The far end of a belt axis needs a piece that closes it, anchors the belt's tension and stops a carriage. Take the base's end face, underside and centreline as datum. The base offers M3 threads 12.7 mm out at 4.1 mm height and 22.2 mm out at 11 mm, and a channel 31.6 mm wide with its floor at 8.2 mm. The idler's fork, up to 35.5 mm high, is drawn outward against 320 N by M3 screws 6.2 mm either side of centre at 27.5 mm height, and locked by a central M4 screw. Two carriage bumpers, 7 mm in diameter, strike 5.2 mm either side of centre at 41.5 mm height, 26 mm inside the end face. They stop a loaded carriage of 3.4 kg from 0.8 m/s in 2.5 mm, which peaks at 3.4 x 0.8² / 0.0025 = 870 N together. A cover strip ends on top at 47.5 mm; its clamp's M2.5 screws stand 8 mm either side, 3.5 mm inside. The axis is 52 mm wide below 20 mm height, 36.4 mm from there to 36.6 mm, and 38 mm from 37.4 mm up, where a slot with a 3.2 mm mouth, 3 mm deep, runs along each side at 43 mm. Yearly need: 500.

Stop, tension anchor and strip seat must keep their places to one another, so they are one piece, milled from 6061-T6 flat bar in three set-ups.
- The plate is 8 mm thick. At the upper base screws, the blow bends it to 870 x 30.5 / (40 x 8² / 6) = 62 MPa.
- A boss 20.4 x 10 mm reaches 26 mm inward to meet both bumpers. Its underside, at 37.5 mm, passes 2 mm over the fork, and its top carries the strip clamp's threads.
- A spigot 2 mm long enters the base's channel with 0.2 mm play at each side, and places the cap before its four screws go in.
- The tension screws' heads sink 3 mm, flush with the outside. The lock screw's M4 thread runs through the full 8 mm between them.
- The outline follows the axis's section. Its inner corners have a radius of 1.55 mm, for a 3 mm cutter.

CAD program (CadQuery, mm):

```python
"""End cap."""

import cadquery as cq

PITCH = {2.5: 0.45, 3: 0.5, 4: 0.7}
CLEAR = {2.5: 2.9, 3: 3.4, 4: 4.5}  # clearance holes
CBORE = {2.5: (4.8, 2.7), 3: (6, 3.5), 4: (7.5, 4.2)}  # counterbores for ISO 4762: diameter, depth
LEAD_IN = 0.4
OVERRUN, GIVE = 1.5, 2.5  # from the open end of the stroke until the bumpers touch, and from there to the solid stops
HOME_B = 961
AXIS_Z = 27.5
BASE_L = 1039
BASE_W = 52
SHELF_Z = 8.2
CHANNEL_W = 31.6
SHELF_Y = 12.7  # the lower end screws
END_SCREW_ROWS = ((SHELF_Y, 4.1), (22.2, 11))
LEDGE_Z, TOP_Z, EDGE = 20, 47.5, 1
WALL_Y = 18.2
BULGE_Y, BULGE_Z = 19, 37.4
SLOT_Z = 43
SLOT_MOUTH = 3.2
SLOT_LIP = 1
SLOT_ROOM = 2
CAP_T = 8
SPIGOT_L, SPIGOT_H, SPIGOT_PLAY = 2, 6, 0.2  # the end cap's spigot enters the base's channel
FOOT_W = CHANNEL_W - 2 * SPIGOT_PLAY
BOSS_W, BOSS_H = 20.4, 10  # stops the carriage, and carries the strip's clamp
TENSION_Y = 6.2
TENSION_SINK = 3
SLIDE_L = 96
KEEPER_BY = 16
KEEPER_END, KEEPER_TAP = 3.5, 6
CAP_BOSS = BASE_L - HOME_B - SLIDE_L / 2 - GIVE - OVERRUN


def pair(span):
    return (-span / 2, span / 2)


def mirrored(half):
    """The corners of one half, followed by their image across the upright axis."""
    return half + [(-u, v) for u, v in reversed(half)]


END_SCREWS = [(side * y, z) for y, z in END_SCREW_ROWS for side in (-1, 1)]
CAP_R = 1.55  # the cutter's radius in the corners of the end cap's outline
CAP_FLANK = [
    (BASE_W / 2, 0), (BASE_W / 2, LEDGE_Z - EDGE), (BASE_W / 2 - EDGE, LEDGE_Z), (WALL_Y, LEDGE_Z),
    (WALL_Y, BULGE_Z - BULGE_Y + WALL_Y), (BULGE_Y, BULGE_Z), (BULGE_Y, SLOT_Z - SLOT_MOUTH / 2),
    (BULGE_Y - SLOT_LIP - SLOT_ROOM, SLOT_Z - SLOT_MOUTH / 2), (BULGE_Y - SLOT_LIP - SLOT_ROOM, SLOT_Z + SLOT_MOUTH / 2),
    (BULGE_Y, SLOT_Z + SLOT_MOUTH / 2), (BULGE_Y, TOP_Z - EDGE), (BULGE_Y - EDGE, TOP_Z)]

# the inner corners of the walls and slots lie inside the bulges, below the top edge
inner_y = (WALL_Y + BULGE_Y) / 2
inner_corners = cq.selectors.BoxSelector((0, -inner_y, LEDGE_Z - EDGE), (CAP_T, inner_y, TOP_Z - EDGE))

plate = (
    cq.Workplane("YZ")
    .polyline(mirrored(CAP_FLANK))
    .close()
    .extrude(CAP_T)
    .edges("|X")
    .edges(inner_corners)
    .fillet(CAP_R)
)

spigot = (
    cq.Workplane("YZ")
    .center(0, SHELF_Z + (SPIGOT_H + SPIGOT_PLAY) / 2)
    .rect(FOOT_W, SPIGOT_H - SPIGOT_PLAY)
    .extrude(-SPIGOT_L)
    .edges("|X")
    .chamfer(EDGE)
    .faces("<X")
    .edges()
    .chamfer(LEAD_IN)
)

boss = (
    cq.Workplane("YZ")
    .center(0, TOP_Z - BOSS_H / 2)
    .rect(BOSS_W, BOSS_H)
    .extrude(-CAP_BOSS)
)

cap = plate.union(spigot).union(boss)

# end screws, tension screws and the hole between them
cap = (
    cap.copyWorkplane(cq.Workplane("YZ", origin=(CAP_T, 0, 0)))
    .pushPoints(END_SCREWS)
    .cboreHole(CLEAR[3], *CBORE[3], depth=CAP_T)
    .pushPoints([(y, AXIS_Z) for y in pair(2 * TENSION_Y)])
    .cboreHole(CLEAR[3], CBORE[3][0], TENSION_SINK, depth=CAP_T)
    .pushPoints([(0, AXIS_Z)])
    .hole(4, CAP_T)
)

# blind threads, drilled three pitches deeper
cap = (
    cap.copyWorkplane(cq.Workplane("XY", origin=(0, 0, TOP_Z)))
    .pushPoints([(-KEEPER_END, y) for y in pair(KEEPER_BY)])
    .cboreHole(2.5 - PITCH[2.5], 2.5, KEEPER_TAP, depth=KEEPER_TAP + 3 * PITCH[2.5])
)

result = cap
```
